The top surface of a drone's left wing panel is wanted, 12 a year. Take the root's leading edge as datum. The root chord is 1,105 mm and the tip, 2,320 mm further out, has 555 mm, with the leading edge swept 36.5° and the trailing edge 26.7°. The frame beneath gives a section 12 % thick: spars at 33 and 67 % of the chord, ribs every 290 mm, and stiffeners at 21.5, 46 and 56 %, which end about 1,500 mm out. Behind the rear spar the surface turns up, from nothing at the root to 7° at 750 mm out. A control surface with a round nose hinges 50 mm behind the rear spar, from 900 mm out and 1,360 mm long, and moves 25° both ways. At 3.2 g the root bends with 1,730 N m along the main spar, which presses this face together. It flies in rain and salt air.

This face is in compression, so buckling between supports governs, not strength. The ribs and stiffeners divide it into small fields, and 0.46 mm is my balance. The skin does not stay flat up to 3.2 g: a field 90 mm wide between stiffeners buckles at about 7 MPa, and the load brings over 20 MPa. Beyond the stiffeners' ends the fields between the spars are about 170 mm wide and buckle at about 2 MPa; only about a tenth of the moment is left there, but it still brings about 8 MPa. The buckles spring back, and the main spar carries what the skin sheds. To stay flat between the stiffeners it would need about 0.8 mm, which adds 1.5 kg. The skin covers about 1.7 m² and weighs 2.1 kg, and each further 0.1 mm would add 0.45 kg.

It is one piece from root to tip, so no joint crosses the load. It is bonded to the frame, which keeps the outside smooth and avoids rows of rivets in thin sheet.

Along the control surface the skin ends 7 mm ahead of the hinge line. It thus reaches over the round nose and keeps the gap small at any angle. Each end of that cut-out has 2.5 mm of play.

The turned-up rear cannot be rolled, so 5052-H32 sheet is drawn over a punch, trimmed and painted.

CAD program (CadQuery, mm):

```python
"""Left upper wing skin.

x runs outboard, y aft and z up; the root's leading edge, the datum, lies at (700, 1125, 545).
"""

import math
import cadquery as cq

CHORD_Z = 545  # the wings' chord plane above the floor
ROOT_X = 700
TIP_X = 3020
ROOT_LE, ROOT_CHORD, LE_SWEEP, TE_SWEEP = 1125, 1105, 36.5, 26.7
WEDGE, STRAIGHT, NOSE_POWER, CAMBER = 0.1, 0.66, 2.2, 0.11  # a section of 12 %, a wedge from 66 % of the chord on
REFLEX, REFLEX_X, REFLEX_BLEND = 7, 1450, 48  # behind the rear spar the wing turns up by this angle, from nothing at the root to all of it at this station, over this length
WING_POINTS = 64
NOSE_GAP = 0.2
SEAM = 0.6
WING_SKIN = 0.46
REAR_SPAR = 0.67
ELEVON_X = 1600
ELEVON_SPAN = 1360
HINGE_BACK = 50
ELEVON_GAP = 2.5
SHROUD = 7


def tan(degrees):
    return math.tan(math.radians(degrees))


TAPER = tan(TE_SWEEP) - tan(LE_SWEEP)


def leading_edge(x):
    return ROOT_LE + tan(LE_SWEEP) * (x - ROOT_X)


def chord(x):
    return ROOT_CHORD + TAPER * (x - ROOT_X)


def reflex(x, aft):
    """How far the wing has turned up, at a distance behind its rear spar."""
    grown, aft = min(max((x - ROOT_X) / (REFLEX_X - ROOT_X), 0), 1), max(aft, 0)
    return tan(REFLEX) * grown ** 3 * (10 - 15 * grown + 6 * grown ** 2) * (aft ** 2 / (2 * REFLEX_BLEND) if aft < REFLEX_BLEND else aft - REFLEX_BLEND / 2)


def mould(x, s):
    """The inside of the skin at station x and chord fraction s."""
    c, fore = chord(x), max(1 - s / STRAIGHT, 0)
    height = WEDGE * c * (1 - s) * math.sqrt(1 - fore ** NOSE_POWER)
    return cq.Vector(x, leading_edge(x) + s * c, CHORD_Z + CAMBER * c * s * fore ** 2 + reflex(x, (s - REAR_SPAR) * c) + height)


def normal(x, s):
    step = 0.0002
    along = mould(x, min(s + step, 1)) - mould(x, max(s - step, 0))
    return (mould(x + 1, s) - mould(x - 1, s)).cross(along).normalized()


def skin_point(x, s, out=0.0):
    """The point in station x that lies `out` outside the mould line."""
    n = normal(x, s)
    way = cq.Vector(0, n.y * (1 - s), n.z) if s else cq.Vector(0, -1, 0)  # the rims are trimmed along the parting in front and upright behind
    gap = cq.Vector(0, 0, 0 if s else NOSE_GAP / 2)
    return mould(x, s) + gap + way * (out / way.dot(n))


def chord_steps(count):
    """Chord fractions, closer together at the ends."""
    return [(1 - math.cos(0.95 * math.pi * k / count)) / (1 - math.cos(0.95 * math.pi)) for k in range(count + 1)]


def spline(points):
    return cq.Edge.makeSpline(points, parameters=list(range(len(points))))


def section(x, steps, inner, outer):
    """The closed outline, at station x, of the layer between two distances from the mould line."""
    inside = [skin_point(x, s, inner) for s in steps]
    outside = [skin_point(x, s, outer) for s in steps[::-1]]
    return cq.Wire.assembleEdges([
        spline(inside),
        cq.Edge.makeLine(inside[-1], outside[0]),
        spline(outside),
        cq.Edge.makeLine(outside[-1], inside[0]),
    ])


WING_STATIONS, WING_STEPS = [ROOT_X + SEAM + k * (TIP_X - ROOT_X - SEAM) / 24 for k in range(25)], chord_steps(WING_POINTS)

HINGE_WAY = cq.Vector(1, tan(LE_SWEEP) + REAR_SPAR * TAPER, 0).normalized()
HINGE_Y = leading_edge(ELEVON_X) + REAR_SPAR * chord(ELEVON_X) + HINGE_BACK / HINGE_WAY.x
HINGE_PLAN = cq.Plane(origin=(ELEVON_X, HINGE_Y, 0), xDir=HINGE_WAY, normal=(0, 0, 1))  # x along the hinge, y aft

layer = cq.Solid.makeLoft([section(x, WING_STEPS, 0, WING_SKIN) for x in WING_STATIONS])

elevon_bay = (
    cq.Workplane(HINGE_PLAN)
    .moveTo(ELEVON_SPAN / 2, ROOT_CHORD / 2 - SHROUD)
    .rect(ELEVON_SPAN + 2 * ELEVON_GAP, ROOT_CHORD)
    .extrude(2 * CHORD_Z)
)

result = cq.Workplane(obj=layer).cut(elevon_bay)
```
